Closes a robotic mower's dry electronics tub; outdoors, IPX4; 30,000 a year. Datum: tub's sealing face above the axle's middle; x right, y forward, z up, mm.
- Tub: half outline (84,-86),(114,-50),(114,285),(62,372), corners R14, wall 3 inward. Seal cord 1 outside the outline, 3 thick, 0.8 proud. Screws 3.9: (±44,-95.5),(±123.5,-47),(±123.5,62),(±123.5,205),(±123.5,270),(±92,340),(±66,378.5).
- Height spindle (0,155): Ø16, O-ring 16×2. Drum below: R44.4, top z63, sprung 6 mm ball at R26, at six stations, 60° apart from +x; stop lug to R49.4, 10° wide, centred on 150° and 210° at its ends of travel. Knob hub above, from z73.5.
- Body seats: (±108,-78,23),(±138,170,44),(±133,321,12); 88 N when carried.
- Battery: 80 wide, y-84 to 38, underside z7. Bay screws (±50,-52),(±50,22); terminal (±24,47).
- Battery-cover catch: y-89, z5, 22 wide.
- Camera foot: (±8,371,11).
- Hanging boards, upper faces: (±50,231),(±50,293) z4.6; (±11,325) z0.6; antennas (±77,133),(±77,171) z9.
- Grommets, Ø20, grip 3: (±74,-51),(±74,250),(0,340). Vent M12: (76,110).

One moulding seals the tub and locates everything above it, so it has to stay flat and stiff. I choose PP-GF30 with 3 mm walls, ribbed underneath. The screws stand up to 143 mm apart, and between them the flange must still squeeze the cord enough to seal.

- A raised dome gives the boards headroom, and a round turret clears the drum.
- Six seats, 4 mm across and 1.2 deep, are moulded into the turret's ceiling for the ball. Two ribs beside them stop the lug, so neither seats nor end stops need pieces of their own.
- The O-ring sits in a 19.3 mm counterbore that is open at the top, where the knob's hub keeps it in.
- Six hollow towers carry the body. Their screws enter from below, and short webs tie them to the lid.
- Boards hang on blind bosses, so their screws don't pierce the wall.

Every feature draws along z, so the mould simply opens and shuts, without slides.

The model, in build123d:

```python
"""Lid. Here z is measured from the ground: the tub's sealing face, the brief's z0, lies at z = 140."""

import functools
import math
from build123d import *

WALL = 3  # lid and tub
CUTTER_Y = 155  # knob and drum share this axis
BIG_PILOT = 3.1
BIG_CLEAR = 4.5
BIG_BOSS = 8.5
SMALL_PILOT = 2.3
SMALL_BOSS = 6.4
BODY_FEET = [(108, -78, 163), (138, 170, 184), (133, 321, 152)]  # x, y, z where the body stands on the lid
CATCH = (-89, 145)  # y, z of the ridge on the lid that the cover snaps over
CAMERA_FOOT = (382, 151)
CAMERA_SCREWS = (8, 371)
TUB_PLAN = [(84, -86), (114, -50), (114, 285), (62, 372)]
RIM_Z = 140
FLANGE = 5.5
LID_SCREWS = [(44, -95.5), (123.5, -47), (123.5, 62), (123.5, 205), (123.5, 270), (92, 340), (66, 378.5)]
DOME_PLAN, DOME_Z, TURRET_Z, TURRET_R, SHAFT_SEAL_Z = [(104, 66), (104, 282), (59, 358)], 160, 206.5, 53.5, 210.5
DRUM_R = 44.4
CASTOR_Y = 325
BATTERY_Y = (-84, 38)
BATTERY_Z = (147, 209)
BAY_SCREWS, TERMINAL_SCREW = [(50, -52), (50, 22)], (24, 47)
DECK_GROMMET = (74, -51)
DOME_GROMMET = (74, 250)
CAMERA_GROMMET = (0, 340)
GROMMET_D = 20
VENT = (76, 110)
VENT_THREAD = 12
ANTENNAS, ANTENNA_SCREWS, ANTENNA_Z = (77, 152), 19, 149
DETENT_R = 26
DETENT_ANGLE = 60
DETENT_SEAT = 4
PCB = 1.6
VISION_BOARD = ((0, 262), 110, 72, 143, [(50, 231), (50, 293)])
HALL_SCREWS = 11
HALL_LIFT_Z = 139


def both(points):
    """Each point, and its twin on the left."""
    return [(side * p[0], *p[1:]) for p in points for side in (1, -1)]


def whole(half):
    """The right half of an outline, closed with its left half."""
    return half + [(-x, y) for x, y in half[::-1] if x]


def ring(radius, count, start=0):
    return [polar(radius, start + 360 * k / count) for k in range(count)]


def polar(radius, degrees):
    return (radius * math.cos(math.radians(degrees)), radius * math.sin(math.radians(degrees)))


def slope(degrees):
    return math.tan(math.radians(degrees))


def outline(points, r=0):
    """A flat face inside the points, its corners rounded."""
    face = Face(Wire.make_polygon([(x, y, 0) for x, y in points]))
    face = face if face.normal_at().Z > 0 else Face(Wire.make_polygon([(x, y, 0) for x, y in points[::-1]]))
    return face.fillet_2d(r, face.vertices()) if r else face


def grown(face, by):
    return Face(face.wire().offset_2d(by)) if by else face


def sector(r0, r1, a0, a1):
    middle = (a0 + a1) / 2
    arcs = [Edge.make_three_point_arc(*(polar(r, a) for a in (a0, middle, a1))) for r in (r0, r1)]
    face = Face(Wire([*arcs, *(Edge.make_line(polar(r0, a), polar(r1, a)) for a in (a0, a1))]))
    return face if face.normal_at().Z > 0 else -face


def oblong(w, l, r=0, at=(0, 0)):
    return outline([(at[0] + i * w / 2, at[1] + j * l / 2) for i, j in ((-1, -1), (1, -1), (1, 1), (-1, 1))], r)


def drawn(face, z0, z1, draft=0.0):
    """The face, extruded from z0 to z1; it narrows on the way by the draft."""
    if not draft:
        return Solid.extrude(face.moved(Pos(0, 0, z0)), (0, 0, z1 - z0))
    solid = Solid.extrude_taper(face, (0, 0, abs(z1 - z0)), draft)
    return (solid if z1 > z0 else solid.mirror(Plane.XY)).moved(Pos(0, 0, z0))


def pad(w, l, z0, z1, r=0, draft=0.0, at=(0, 0)):
    return drawn(oblong(w, l, r, at), z0, z1, draft)


def peg(d, z0, z1, draft=0.0, at=(0, 0)):
    """A round boss or core pin, d across at z0."""
    base, end = Plane((*at[:2], z0), z_dir=(0, 0, z1 - z0)), d / 2 - abs(z1 - z0) * slope(draft)
    return Solid.make_cone(d / 2, end, abs(z1 - z0), base) if draft else Solid.make_cylinder(d / 2, abs(z1 - z0), base)


def boss(at, foot, top, d=SMALL_BOSS, pilot=SMALL_PILOT, deep=8.8):
    """A boss for a thread-forming screw, which enters at its top."""
    return peg(d, top, foot, -1, at).cut(peg(pilot, top, top + math.copysign(deep, foot - top), 0, at))


def across(face, x0, x1):
    """A side view (y, z), extruded along x."""
    return Solid.extrude(Plane.YZ.offset(x0) * face, (x1 - x0, 0, 0))


@functools.cache
def tub_plan(more=0.0):
    return grown(outline(whole(TUB_PLAN), 14), more)


def tie(at, width, reach=0.0):
    """A strip from a point beside the tub to the tub's wall, and on by the reach."""
    near = tub_plan().wire().closest_points(Vertex(*at[:2], 0))[0]
    start = Vector(*at[:2])
    way = (near - start).normalized()
    side, end = Vector(-way.Y, way.X) * width / 2, near + way * reach
    return outline([(p.X, p.Y) for p in (start + side, start - side, end - side, end + side)])


def board_screws(board):
    return both(board[4])


def hall_screws(x, y, along):
    return [(x + k * HALL_SCREWS * along[0], y + k * HALL_SCREWS * along[1]) for k in (1, -1)]


def lid_grommets():
    return both([(*DECK_GROMMET, RIM_Z), (*DOME_GROMMET, DOME_Z - WALL)]) + [(*CAMERA_GROMMET, DOME_Z - WALL)]


def antenna_screws():
    return both([(ANTENNAS[0], ANTENNAS[1] + k * ANTENNA_SCREWS) for k in (1, -1)])


def lid_dome(wall):
    dome = drawn(grown(outline(whole(DOME_PLAN), 12), -wall), RIM_Z, DOME_Z - wall, 3)
    turret = peg(2 * (TURRET_R - wall), TURRET_Z - wall, RIM_Z, -2, (0, CUTTER_Y))
    return dome.fillet(5 - wall, dome.faces().sort_by(Axis.Z)[-1].edges()).fuse(turret)


deck, ceiling, middle = RIM_Z + WALL, TURRET_Z - WALL, (0, CUTTER_Y)
towers, hanging = both(BODY_FEET), both([*BAY_SCREWS, TERMINAL_SCREW])  # the body stands on the towers
outer = [drawn(tub_plan(-WALL - 0.4), RIM_Z, RIM_Z - 3).cut(drawn(tub_plan(-WALL - 2.4), RIM_Z, RIM_Z - 4)), lid_dome(0)]
outer += [s for x, y, z in towers for s in (peg(13.4, z, deck, -1, (x, y)), drawn(tie((x, y), 2.8, 8), deck, min(z - 1, DOME_Z - 5), 1))]
outer += [peg(23.4, SHAFT_SEAL_Z + 2.6, TURRET_Z, -1, middle)]
outer += [pad(3, BATTERY_Y[1] - BATTERY_Y[0], deck, BATTERY_Z[0], 0, 1, (x, sum(BATTERY_Y) / 2)) for x in (-30, 0, 30)]  # battery rails
outer += [peg(SMALL_BOSS, CAMERA_FOOT[1], deck, -1, p) for p in both([CAMERA_SCREWS])] + [pad(26, 2.4, deck, CAMERA_FOOT[1], 0, 1, (0, CAMERA_SCREWS[1] + 3.8))]
outer += [across(outline([(CATCH[0] - 2.4, deck), (CATCH[0] - 0.8, CATCH[1]), CATCH, (CATCH[0] + 1.1, deck)]), -11, 11)]  # the battery cover snaps over it
inner = [drawn(sector(DRUM_R + 0.6, TURRET_R - 2, a, a + 4), ceiling, ceiling - 3).moved(Pos(middle)) for a in (155, 201)]  # the knob's end stops
inner += [boss(p, DOME_Z - WALL, VISION_BOARD[3] + PCB, deep=12) for p in board_screws(VISION_BOARD)]
inner += [boss(p, DOME_Z - WALL, HALL_LIFT_Z + PCB, deep=16) for p in hall_screws(0, CASTOR_Y, (1, 0))]
inner += [boss(p, DOME_Z - WALL, ANTENNA_Z) for p in antenna_screws()]
inner += [pad(2.2, 150, DOME_Z - 2, DOME_Z - 13, 0, 1, (x, 150)) for x in (-92, -62, 62, 92)] + [pad(204, 2.2, DOME_Z - 2, DOME_Z - 13, 0, 1, (0, y)) for y in (84, 218)]
inner += [pad(w, 2.2, RIM_Z, RIM_Z - 7, 0, 1, (0, y)) for w, y in ((176, -66), (212, -36), (212, -4), (212, 58))] + [pad(2.2, 124, RIM_Z, RIM_Z - 7, 0, 1, (0, -4))]
inner += [peg(BIG_BOSS, deck - 13, RIM_Z, -1, p) for p in hanging]
holes = [peg(SMALL_PILOT, ANTENNA_Z, ANTENNA_Z + 8.8, 0, p) for p in antenna_screws()]
holes += [hole for x, y, z in towers for hole in (peg(8, z - WALL, RIM_Z, -1, (x, y)), peg(BIG_CLEAR, z, z - WALL, 0, (x, y)))]
holes += [peg(16.4, ceiling, SHAFT_SEAL_Z, 0, middle), peg(19.3, SHAFT_SEAL_Z, SHAFT_SEAL_Z + 2.6, 0, middle)]  # O-ring 16 x 2
holes += [peg(DETENT_SEAT, ceiling, ceiling + 1.2, 0, (x, y + CUTTER_Y)) for x, y in ring(DETENT_R, 6, DETENT_ANGLE)]  # a seat for each cutting height
holes += [peg(18, ceiling, ceiling + 1, 45, middle), peg(VENT_THREAD + 0.3, DOME_Z - WALL, DOME_Z, 0, VENT)]
holes += [peg(SMALL_PILOT, CAMERA_FOOT[1], deck - 1.2, 0, p) for p in both([CAMERA_SCREWS])] + [peg(BIG_PILOT, deck, deck - 11, 0, p) for p in hanging]
holes += [peg(BIG_CLEAR, RIM_Z, deck, 0, p) for p in both(LID_SCREWS)] + [peg(GROMMET_D, z, z + WALL, 0, (x, y)) for x, y, z in lid_grommets()]
with BuildPart() as lid:
    with BuildSketch(Plane.XY.offset(RIM_Z)):
        add([tub_plan(FLANGE), *(tie(p, 11, 2) for p in both(LID_SCREWS)), *(tie(p, 20, 2) for p in towers)])
        with Locations(*both(LID_SCREWS)):
            Circle(5.5)
        with Locations(*(p[:2] for p in towers)):
            Circle(10)
    extrude(amount=WALL)
    add(outer)
    add(lid_dome(WALL), mode=Mode.SUBTRACT)
    add(inner)
    add(holes, mode=Mode.SUBTRACT)

result = lid.part
```
